This is the outer body of a six-rotor drone that flies in rain. A metal frame inside carries the arms; the body encloses frame, batteries and electronics. Datum: the centre of the arm plane, x aft, z up.

- Six arm axes lie at z = 0, every 60° starting 30° from x. Each coupling seats in a 43.5 mm bore, at least 9 mm deep, against an end face 48 mm across and 286 mm from the centre.
- The frame, 297 x 232 mm in plan, goes in from above in one piece, with a circuit board 74 mm wide under it that reaches x = 165. Its feet stand level at z = -64, at (±114.6, ±44) and (±22, ±88), held by M4 screws from below: two in each of the first four, 14.5 mm fore and aft of its centre, and one in the centre of each of the others.
- Two 20 mm leg tubes cross at x = ±114.6, z = -52.4, and reach y = ±118.
- A removable lid seals on top with foam. Its four latches screw into M3 inserts in the flanks, at x = -52 and 60, z = 30.
- The nose takes a 16 mm camera at z = -42. The belly takes a payload plate on four M4 screws at (-194 ± 14.5, ±44), a 12 mm payload socket at (-88, 0), the barometer's port of seven 5 mm holes at the centre, 12 mm holes at (±114.6, ±70) to reach the legs' lock screws, and at x = 180 a cover on six M3 inserts round a window of 54 x 121 mm.
- The tail deck takes a service well of 22 x 104 mm at x = 210, with an 8 mm drain out through the tail, the hinge lugs of the well's flap at (186.5, ±36), and two antenna masts at (197, ±89).
- Arm bending stays in the frame.
- 300 a year; tooling must stay cheap.

A closed body with six hollow stubs leaves no way to draw a core, so I mould it rotationally in PA6, in one piece with a 2.5 mm wall. At 300 a year one simple mould is also the cheap route.

No tool shapes the inside of such a moulding, so its floor is not true. The frame's seats are therefore milled to leave 2 mm, gauged from the belly's outside, which puts them at z = -64.

The top is cut open to 306 x 235 mm. Its rear edge lies 32 mm above the front one, so frame and board pass in turn, shifted along x. Round the opening runs a ledge with sloping ends for the lid's foam.

The stubs end at 48 mm across and are bored after moulding. Corner stubs taper from 51 mm; side stubs deepen into a keel at the root. An 11 mm radius blends them into the flanks. Drop-shaped fairings enclose the leg tubes' ends.

The part in CadQuery (millimetres):

```python
"""Hull."""

import math
import cadquery as cq

ARM_Z = 385  # plane of the arms above the ground that the skids stand on; in this program that plane is z = 0
AZIMUTHS = [150 + 60 * k for k in range(6)]  # motors 1 to 6, from front right over the left side
M4_CLEAR = 4.5
WALL = 2.5
SEAT_WALL, SEAT_D, SEAT_RUN = 2, 20, 22  # the skeleton stands on seats milled in the floor, gauged from the belly's outside
BELLY, CHINE_R, SHOULDER_R = -66, 9, 10
WATERLINES = [  # z, nose x, tail x, half beam, fullness of the nose and of the tail
    (BELLY, -235, 228, 111, 3.0, 4.8),
    (-45, -240, 233, 124, 3.0, 4.8),
    (-20, -245, 237, 134, 3.1, 4.8),
    (0, -247, 239, 138, 3.1, 4.9),
    (20, -243, 239, 135, 3.1, 5.1),
    (40, -232, 238, 129, 3.1, 5.4),
    (70, -210, 235, 118, 3.1, 5.9),
    (105, -182, 230, 102, 3.1, 6.0),
]
ROOF = [  # x, height of the crown, fall at 100 to either side
    (-270, 21, 5), (-228, 34, 6), (-190, 45, 8), (-155, 55, 11), (-120, 65, 14), (-80, 77, 17), (-30, 89, 21),
    (30, 97, 22), (90, 99, 19), (140, 94, 13), (186, 85, 8), (230, 80, 7), (270, 75, 7),
]
CHIN = ((-243, -24), (-231, -60))  # x and z at two points of the flat round the nose camera
STUB_END, STUB_D, STUB_BORE, STUB_BLEND = 286, 48, 43.5, 11
SIDE_STUB, CORNER_STUB, STUB_KEEL = (100, 60), (170, 51), 22  # radius at which the taper starts, and width there; a side stub is deeper by its keel
DECK_Z, DECK_FRONT, DECK_REAR, FRONT_RAMP, REAR_RAMP = 38, -123, 124, 25, 42  # the ledge that the hatch lies on
OPENING = [(-138, 66), (-108, 106), (-70, 117.5), (100, 117.5), (148, 104), (168, 68)]  # half outline
OPENING_R = 12
BLISTER_Y, BLISTER_R, BLISTER_H, BLISTER_LEAN = 109, 15, 52, 15  # fairings where the legs leave the hull
PORT_HOLE = 5
PORT_PCD = 16
COVER_X = 180
COVER_WINDOW = (54, 121, 4.5)
COVER_SCREW_X = 20
COVER_SCREW_Y = 66.5
COVER_SCREW_END = 32
LEDGE_LIFT = -0.6
LATCH_X = (-52, 60)
LATCH_Z = 30
LATCH_INSERT, COVER_INSERT, LUG_INSERT = (3, 5, 2.9, 8, 8, 7), (3, 5, 3.5, 8, 8, 7), (2, 3.5, 2.7, 6, 5.5, 4.5)  # thread, body, neck length, flange, length, thread depth
INSERT_BOND = 0.1
WELL_X, WELL_L, WELL_W, WELL_DEPTH, WELL_WALL = 210, 22, 104, 18, 2
DRAIN_D, DRAIN_WALL, DRAIN_L, DRAIN_FALL = 8, 1, 17, 5
PANEL_HOLE = 12.5
HINGE_Y = 36
LUG_SCREW_X = 186.5
MAST_X = 197
MAST_Y = 89
MAST_SPIGOT = 11.7
CAMERA_Z = -42
CAMERA_D = 16
SEAT_Z = BELLY + SEAT_WALL
PILLAR_X = 22
PILLAR_Y = 88
SADDLE_Y = 44
SADDLE_FOOT_X = 14.5
CROSS_D = 20
LOCK_Y = 70
LOCK_ACCESS = 12
NOSE_STATION_X = -194
PAYLOAD_SOCKET_X = -88
SOCKET_LAND = (43.3, 9)
LEG_LEAN = 5
LEG_TOE_IN = 6
LEG_FOOT = 42
LEG_BOW = (328, 66)
LEG_KNEE = (132, 18)
TEE_X = 143
SKID_D = 16


def sin(degrees):
    return math.sin(math.radians(degrees))


def cos(degrees):
    return math.cos(math.radians(degrees))


def tan(degrees):
    return math.tan(math.radians(degrees))


def circle_of(radius, count, start=0):
    return [(radius * cos(start + 360 * k / count), radius * sin(start + 360 * k / count)) for k in range(count)]


def four(x, y):
    return [(x, y), (-x, y), (-x, -y), (x, -y)]


def both_sides(half):
    """A whole outline from its half on +y."""
    return [*half, *((x, -y) for x, y in reversed(half))]


def between(rows, at):
    """The row at a place between the given ones, on a smooth curve that never overshoots them."""
    k = min(max(sum(row[0] <= at for row in rows) - 1, 0), len(rows) - 2)
    a, b = rows[k], rows[k + 1]
    step = b[0] - a[0]
    t = (at - a[0]) / step

    def rate(i, c):
        low, high = rows[max(i - 1, 0)], rows[min(i + 1, len(rows) - 1)]
        turning = 0 < i < len(rows) - 1 and (rows[i][c] - low[c]) * (high[c] - rows[i][c]) <= 0
        return 0 if turning else (high[c] - low[c]) / (high[0] - low[0])

    return [(1 + 2 * t) * (1 - t) ** 2 * a[c] + t * (1 - t) ** 2 * step * rate(k, c) + t * t * (3 - 2 * t) * b[c] + t * t * (t - 1) * step * rate(k + 1, c) for c in range(1, len(a))]


def is_side(azimuth):
    return azimuth % 180 == 90


def on_arm(azimuth, radius, across=0):
    return (radius * cos(azimuth) - across * sin(azimuth), radius * sin(azimuth) + across * cos(azimuth))


LEG_RISE = LEG_FOOT * cos(LEG_TOE_IN) + LEG_BOW[0] * (sin(LEG_TOE_IN + LEG_BOW[1]) - sin(LEG_TOE_IN)) + LEG_KNEE[0] * (1 - cos(LEG_KNEE[1]))
CROSS_X = TEE_X - LEG_RISE * sin(LEG_LEAN)
CROSS_Z = SKID_D / 2 + LEG_RISE * cos(LEG_LEAN) - ARM_Z
STATION_HOLES = four(SADDLE_FOOT_X, SADDLE_Y)
COVER_HOLES = [(COVER_X + x, y) for x, y in (*four(COVER_SCREW_X, COVER_SCREW_Y), (-COVER_SCREW_END, 0), (COVER_SCREW_END, 0))]


def flank_point(turn, z):
    nose, tail, beam, nose_power, tail_power = between(WATERLINES, z)
    length, power = (tail, tail_power) if cos(turn) > 0 else (-nose, nose_power)
    reach = (abs(cos(turn)) ** power + abs(sin(turn)) ** power) ** (-1 / power)
    return cq.Vector(length * reach * cos(turn), beam * reach * sin(turn), z)


def flank_normal(turn, z):
    along = flank_point(turn + 0.1, z) - flank_point(turn - 0.1, z)
    return along.cross(flank_point(turn, z + 0.1) - flank_point(turn, z - 0.1)).normalized()


def waterline(z, inset):
    points = []
    for turn in range(0, 360, 9):
        normal = flank_normal(turn, z)
        level = cq.Vector(normal.x, normal.y, 0)
        points.append(flank_point(turn, z) - level * (inset / level.Length**2))
    return cq.Wire.assembleEdges([cq.Edge.makeSpline(points, periodic=True, parameters=list(range(len(points) + 1)))])


def flanks(inset):
    """The sides of the hull, lofted up through its waterlines."""
    low, high = BELLY + inset, WATERLINES[-1][0]
    return cq.Solid.makeLoft([waterline(low + (high - low) * k / 12, inset) for k in range(13)])


def roof_z(x, y, inset=0):
    def height(x, y):
        crown, fall = between(ROOF, x)
        return crown - fall * (y / 100) ** 2

    return height(x, y) - inset * math.hypot(1, height(x + 0.5, y) - height(x - 0.5, y), height(x, y + 0.5) - height(x, y - 0.5))


def above_roof(inset):
    """All that lies over the crowned roof."""
    sections = []
    for x in range(ROOF[0][0], ROOF[-1][0] + 1, 30):
        arch = [cq.Vector(x, y, roof_z(x, y, inset)) for y in range(-160, 161, 40)]
        frame = [arch[-1], cq.Vector(x, 160, 140), cq.Vector(x, -160, 140), arch[0]]
        edges = [cq.Edge.makeSpline(arch, parameters=list(range(len(arch))))]
        edges += [cq.Edge.makeLine(a, b) for a, b in zip(frame, frame[1:])]
        sections.append(cq.Wire.assembleEdges(edges))
    return cq.Solid.makeLoft(sections)


def canopy(inset):
    """The whole body between belly and roof, with the lid's share still on it."""
    return (
        cq.Workplane(obj=flanks(inset))
        .cut(above_roof(inset))
        .faces(">Z").edges().fillet(SHOULDER_R - inset)
        .faces("<Z").edges().fillet(CHINE_R - inset)
    )


def seam_line(lift):
    """The hatch's seam from the side: down the front ramp, along the ledge, up the rear ramp."""
    front, rear, z = DECK_FRONT + lift * tan(FRONT_RAMP / 2), DECK_REAR - lift * tan(REAR_RAMP / 2), DECK_Z + lift
    return [(front - 60, z + 60 * tan(FRONT_RAMP)), (front, z), (rear, z), (rear + 80, z + 80 * tan(REAR_RAMP))]


def above_seam(lift):
    line = seam_line(lift)
    return cq.Workplane("XZ").polyline([*line, (line[-1][0], 150), (line[0][0], 150)]).close().extrude(170, both=True)


def corner_stub(azimuth, inset):
    start, diameter = CORNER_STUB
    seat = cq.Plane((*on_arm(azimuth, start), 0), xDir=(*on_arm(azimuth, 0, sin(60)), -cos(60)), normal=(*on_arm(azimuth, 1), 0))
    return cq.Solid.makeCone(diameter / 2 - inset, STUB_D / 2 - inset, STUB_END - inset - start).moved(cq.Location(seat))


def side_stub(azimuth, inset):
    """Round at its outer end, it deepens into a keel at its root."""
    (root, across), end, sections = SIDE_STUB, STUB_END - inset, []
    for share in (1, 0.5, 0):
        width, keel = STUB_D + share * (across - STUB_D), share**2 * STUB_KEEL
        centre = cq.Vector(*on_arm(azimuth, end + share * (root - end)), -keel / 2)
        outward = cq.Vector(*on_arm(azimuth, 1), 0)
        sections.append(cq.Wire.assembleEdges([
            cq.Edge.makeEllipse(
                (width + keel) / 2 - inset, width / 2 - inset,
                pnt=centre, dir=outward, xdir=cq.Vector(0, 0, 1), angle1=start, angle2=start + 180,
            )
            for start in (0, 180)
        ]))
    return cq.Solid.makeLoft(sections)


def blister(x, y, inset):
    """A drop-shaped fairing that runs up into the flank."""
    radius = BLISTER_R - inset
    section = (
        cq.Sketch()
        .polygon([(0, -radius), (radius + 1.5, -radius), (radius - 7, BLISTER_H), (0, BLISTER_H), (0, -radius)])
        .vertices(">X")
        .fillet(radius - 3)
        .reset()
    )
    return (
        cq.Workplane("XZ")
        .placeSketch(section)
        .revolve(360, (0, 0, 0), (0, 1, 0))
        .rotate((0, 0, 0), (0, 1, 0), -BLISTER_LEAN)
        .rotate((0, 0, 0), (0, 0, 1), -math.copysign(90, y))
        .translate((x, y, CROSS_Z + 2))
    )


def chin_plane(inset=0):
    (x0, z0), (x1, z1) = CHIN
    origin = cq.Vector(x0 + (x1 - x0) * (CAMERA_Z - z0) / (z1 - z0), 0, CAMERA_Z)
    outward = cq.Vector(z1 - z0, 0, x0 - x1).normalized()
    return cq.Plane(origin - outward * inset, xDir=(0, 1, 0), normal=outward)


def latch_planes():
    """At each latch screw: the plane that the tab lies on, x up the flank and z outward."""
    planes = []
    for x in LATCH_X:
        turn = min((k / 10 for k in range(600, 1200)), key=lambda t: abs(flank_point(t, DECK_Z).x - x))
        for way in (turn, -turn):
            normal, touch = flank_normal(way, DECK_Z), flank_point(way, DECK_Z)
            uphill = (cq.Vector(0, 0, 1) - normal * normal.z).normalized()
            planes.append(cq.Plane(touch + uphill * ((LATCH_Z - DECK_Z) / uphill.z), xDir=uphill, normal=normal))
    return planes


def hull_form(inset):
    """The closed moulding: its outside at inset 0, its room at inset WALL."""
    body = canopy(inset)
    stubs = [(side_stub if is_side(azimuth) else corner_stub)(azimuth, inset) for azimuth in AZIMUTHS]

    def at_root(edge):
        """Whether an edge runs where a stub meets the body."""
        middle = cq.Vertex.makeVertex(*edge.positionAt(0.5).toTuple())
        return middle.distance(body.val()) < 0.02 and min(middle.distance(stub) for stub in stubs) < 0.02

    form = body.union(cq.Workplane().newObject(stubs)).edges().filter(at_root).fillet(STUB_BLEND + inset)
    for x, y in four(CROSS_X, BLISTER_Y):
        form = form.union(blister(x, y, inset))
    chin = cq.Workplane(chin_plane(inset)).box(130, 70, 20, centered=(True, True, False))
    return form.cut(chin).cut(above_seam(LEDGE_LIFT - inset))


def drain_plane():
    """At the drain's inner end, in the well's rear wall; z points out through the tail."""
    return cq.Plane((WELL_X + WELL_L / 2 - WELL_WALL, 0, roof_z(WELL_X, 0) - WELL_DEPTH + DRAIN_D / 2 - DRAIN_WALL), xDir=(0, 1, 0), normal=(cos(DRAIN_FALL), 0, -sin(DRAIN_FALL)))


def hull_holes():
    """Every drilled hole: mouth, direction, diameter, depth."""
    up, down = cq.Vector(0, 0, 1), cq.Vector(0, 0, -1)
    chin, drain = chin_plane(), drain_plane()
    belly = [((x + centre, y), M4_CLEAR) for centre in (NOSE_STATION_X, -CROSS_X, CROSS_X) for x, y in STATION_HOLES]
    belly += [(spot, M4_CLEAR) for spot in four(PILLAR_X, PILLAR_Y)] + [(spot, LOCK_ACCESS) for spot in four(CROSS_X, LOCK_Y)] + [((PAYLOAD_SOCKET_X, 0), PANEL_HOLE)]
    belly += [(spot, PORT_HOLE) for spot in ((0, 0), *circle_of(PORT_PCD / 2, 6))] + [(spot, COVER_INSERT[1] + INSERT_BOND) for spot in COVER_HOLES]
    holes = [(cq.Vector(*spot, BELLY - 1), up, d, 6) for spot, d in belly]
    holes += [(cq.Vector(*on_arm(az, STUB_END + 1), 0), cq.Vector(*on_arm(az, -1), 0), STUB_BORE, SOCKET_LAND[1] + (7 if is_side(az) else 2)) for az in AZIMUTHS]
    holes += [(cq.Vector(x, y, CROSS_Z), cq.Vector(0, -y, 0).normalized(), CROSS_D + 0.25, 42) for x, y in four(CROSS_X, BLISTER_Y + BLISTER_R + 5)]
    holes += [(chin.origin + chin.zDir, chin.zDir * -1, CAMERA_D + 0.25, 6)]
    holes += [(seat.origin + seat.zDir, seat.zDir * -1, LATCH_INSERT[1] + INSERT_BOND, 6) for seat in latch_planes()]
    holes += [(cq.Vector(MAST_X, y, roof_z(MAST_X, y) + 3), down, MAST_SPIGOT + 0.3, 9) for y in (-MAST_Y, MAST_Y)]
    holes += [(cq.Vector(LUG_SCREW_X, y, roof_z(LUG_SCREW_X, y) + 1), down, LUG_INSERT[1] + INSERT_BOND, 6) for y in (-HINGE_Y, HINGE_Y)]
    holes += [(drain.origin + drain.zDir * (DRAIN_L + 2), drain.zDir * -1, DRAIN_D + 0.2, 8)]
    return holes


def drills(holes):
    return cq.Workplane().newObject([cq.Solid.makeCylinder(d / 2, depth, mouth, way) for mouth, way, d, depth in holes])


def rounded_block(x, z, length, width, radius, height):
    """A block with rounded upright edges that stands at z."""
    return cq.Workplane("XY", origin=(x, 0, z)).rect(length, width).extrude(height).edges("|Z").fillet(radius)


opening = (
    cq.Workplane("XY", origin=(0, 0, DECK_Z - 2 * WALL))
    .polyline(both_sides(OPENING))
    .close()
    .extrude(80)
    .edges("|Z")
    .fillet(OPENING_R)
)
well = rounded_block(WELL_X, roof_z(WELL_X, 0) - 10, WELL_L + 2 * 0.2, WELL_W + 2 * 0.2, 5 + 0.2, 20)
cover_window = rounded_block(COVER_X, BELLY, *COVER_WINDOW, 2 * WALL)
seats = (
    cq.Workplane("XY", origin=(0, 0, SEAT_Z))
    .pushPoints(four(CROSS_X, SADDLE_Y))
    .slot2D(SEAT_RUN + SEAT_D, SEAT_D)
    .pushPoints(four(PILLAR_X, PILLAR_Y))
    .circle(SEAT_D / 2)
    .extrude(WALL)
)

result = (
    hull_form(0)
    .cut(hull_form(WALL))
    .cut(opening)
    .cut(well)
    .cut(cover_window)
    .cut(seats)
    .cut(drills(hull_holes()))
)
```
